Four 5 mm cables and a 4 mm air hose pass through a robot's forearm reducer, whose hollow shaft spins round them at up to 2100 rpm, and this part must keep them from touching it. The datum is the floor of a recess, 90 mm across and 4 mm deep, in the front of the hub that turns with the forearm: it has a 26 mm bore and three M3 threads, 8 mm deep, on a 35 mm circle, and behind it the shaft's 29 mm bore runs from 16 to 90 mm. Purge air also flows back through the same passage, so the free area counts; volume is 300 a year.

The guard is fixed to the slow side and reaches back 102 mm, 12 mm past the shaft's rear end, so no cable can sag onto the spinning edge. Its outside is 25.9 mm, which slides into the hub and leaves 1.5 mm to the shaft all round.

A wall of just under 2 mm gives a 22 mm bore. Cables and hose fill 91 of its 380 mm², and 289 stay open for air. The tube is held at one end only: 10 N from the cables at the tip bends it by 10 × 102³ / (3 × 2800 × 10 600) = 0.12 mm, far less than the gap.

I choose acetal because it's smooth against cable jackets and does no harm if it ever brushes the shaft. At this number it's turned from bar, with a 0.5 mm chamfer on both mouths of the bore. The cables rub on the front one where they leave for the forearm, and a sharp corner there would wear their jackets. A flange 42 mm across and 3 mm thick takes the three screws.

The part in CadQuery (millimetres):

```python
"""J4 sleeve. Keeps the wrist's cables off the fast hollow shaft.

x points forward along the shaft's axis; the hub's face under the flange, the brief's datum, is at x = 162.
"""

import cadquery as cq

LEAD_IN = 0.5
CLEARANCE = {3: 3.4}
J4_HUB = dict(face=166, depth=4, sleeve_pcd=35)
J4_SLEEVE = dict(outside=26, bore=22, flange=42, thick=3, end=60)


def j4_sleeve_section():
    """The section's corners as (x, diameter)."""
    seat, outside = J4_HUB["face"] - J4_HUB["depth"], J4_SLEEVE["outside"] - 0.1
    bore, flange = J4_SLEEVE["bore"], J4_SLEEVE["flange"]
    end, front = J4_SLEEVE["end"], seat + J4_SLEEVE["thick"]
    return [
        (end, bore + 1),
        (end, outside - 1),
        (end + LEAD_IN, outside),
        (seat, outside),
        (seat, flange),
        (front, flange),
        (front, bore + 1),
        (front - LEAD_IN, bore),
        (end + LEAD_IN, bore),
    ]


sleeve = (
    cq.Workplane("XY")
    .polyline([(x, d / 2) for x, d in j4_sleeve_section()])
    .close()
    .revolve(360, (0, 0, 0), (1, 0, 0))
)

J4_SLEEVE_HOLES = (
    cq.Workplane(cq.Plane(origin=(J4_HUB["face"] - J4_HUB["depth"], 0, 0), xDir=(0, 0, -1), normal=(1, 0, 0)))
    .polarArray(J4_HUB["sleeve_pcd"] / 2, 0, 360, 3)
    .circle(CLEARANCE[3] / 2)
    .extrude(J4_SLEEVE["thick"])
)

result = sleeve.cut(J4_SLEEVE_HOLES)
```
